This is the last piece of a six-axis arm, the face on which users mount grippers: ISO 9409-1-31.5-4-M5. Behind it is a gear's output face, 55 mm across, with a 12 mm centring bore, eight M3 threads on a 47 mm circle, and a 3 mm pin on the same circle, midway between two threads. Measured from that face, the tool face must lie at 13 mm. A fixed cap reaches from 5.3 to 6.5 mm and has a 40.6 mm opening. The load is 10 kg, 80 mm ahead and 50 mm to the side, with up to 56 N m of twist. Tools are changed often, in coolant. 2,000 arms are made a year.

Frequent tool changes wear threads and pilots, so I choose steel C45, turned, then drilled and blackened.

A disc 55 mm across and 5 mm thick lies on the gear and stays 0.3 mm behind the cap. From it the 40 mm pilot rises through the opening to 13 mm. A short 12 mm spigot behind centres the part.

The face has a 20 mm recess, 6 mm deep. On the 31.5 mm circle are eight places at 45°: one reamed 5 mm hole and seven M5 threads, of which a standard tool uses four. The threads are 8 mm deep and blind.

Eight M3 screws of class 10.9 sink flush into the disc. At 3.4 kN each and friction of 0.15 they hold 8 × 3,400 × 0.15 × 0.0235 = 96 N m, 1.7 times the peak. A small notch marks the zero position.

The part in CadQuery (millimetres):

```python
"""Tool flange, from the gear's output face (z = 0) up to the tool's."""

import math
import cadquery as cq

LEAD = 0.5
SLIDE = 0.03
MARK_DEEP = 0.6
DRILL_POINT = 140
PITCH = {5: 0.8}
CLEARANCE = {3: 3.4}
OUT_D, OUT_PCD, OUT_N, HOLLOW = 55, 47, 8, 12  # the output of reducer 6
TOOL_PCD, TOOL_PILOT, TOOL_RECESS, TOOL_DISC = 31.5, 40, 20, 5  # ISO 9409-1-31.5-4-M5; 6.5 of the pilot stand free of the cap
TOOL_H = 13  # from the output's face to the tool's


def drilled(d, depth, pilot_d, pilot_depth):
    """A hole's cutter, down from z = 0, with the pointed pilot drill below it."""
    r, pilot_r = d / 2, pilot_d / 2
    tip = pilot_depth + pilot_r / math.tan(math.radians(DRILL_POINT / 2))
    return (
        cq.Workplane("XZ")
        .polyline([(0, 0), (r, 0), (r, -depth), (pilot_r, -depth), (pilot_r, -pilot_depth), (0, -tip)])
        .close()
        .revolve(360, (0, 0), (0, 1))
        .val()
    )


pilot_r = (HOLLOW - SLIDE) / 2
flange = (
    cq.Workplane("XZ")
    .polyline([
        (0, TOOL_H - 6),
        (TOOL_RECESS / 2, TOOL_H - 6),
        (TOOL_RECESS / 2, TOOL_H - LEAD),
        (TOOL_RECESS / 2 + LEAD, TOOL_H),
        (TOOL_PILOT / 2 - LEAD, TOOL_H),
        (TOOL_PILOT / 2, TOOL_H - LEAD),
        (TOOL_PILOT / 2, TOOL_DISC),
        (OUT_D / 2, TOOL_DISC),
        (OUT_D / 2, 0),
        (pilot_r, 0),
        (pilot_r, -3 + LEAD),
        (pilot_r - LEAD, -3),
        (0, -3),
    ])
    .close()
    .revolve(360, (0, 0), (0, 1))
)

# tool face: one reamed hole and seven threads
tool_face = cq.Workplane("XY", origin=(0, 0, TOOL_H))
ream = drilled(5, 7, 5 - 0.2, 7 + 1)
tap = drilled(5, 8, 5 - PITCH[5], 8 + 1.6 * PITCH[5])
reamed = tool_face.pushPoints([(0, -TOOL_PCD / 2)]).eachpoint(lambda loc: ream.moved(loc), True)
threads = tool_face.polarArray(TOOL_PCD / 2, -45, 270, 7, rotate=False).eachpoint(lambda loc: tap.moved(loc), True)
flange = flange.cut(reamed).cut(threads)

# output screws and dowel
disc_face = cq.Workplane("XY", origin=(0, 0, TOOL_DISC))
flange = (
    flange.copyWorkplane(disc_face)
    .polarArray(OUT_PCD / 2, 180 / OUT_N, 360, OUT_N, rotate=False)
    .cboreHole(CLEARANCE[3], 6, 3)
    .copyWorkplane(disc_face)
    .pushPoints([(-OUT_PCD / 2, 0)])
    .hole(3)
)

# a 90 degree vee marks the rim of the pilot
over = 0.3
vee_r = MARK_DEEP + over
start, end = TOOL_PILOT / 2 - 0.7, TOOL_PILOT / 2 + 1
notch = (
    cq.Workplane("XY", origin=(0, (start + end) / 2, TOOL_H - MARK_DEEP + 0.05))
    .slot2D(end - start + 0.1, 0.1, 90)
    .workplane(offset=vee_r - 0.05)
    .slot2D(end - start + 2 * vee_r, 2 * vee_r, 90)
    .loft(ruled=True)
)
flange = flange.cut(notch, clean=False)

result = flange
```
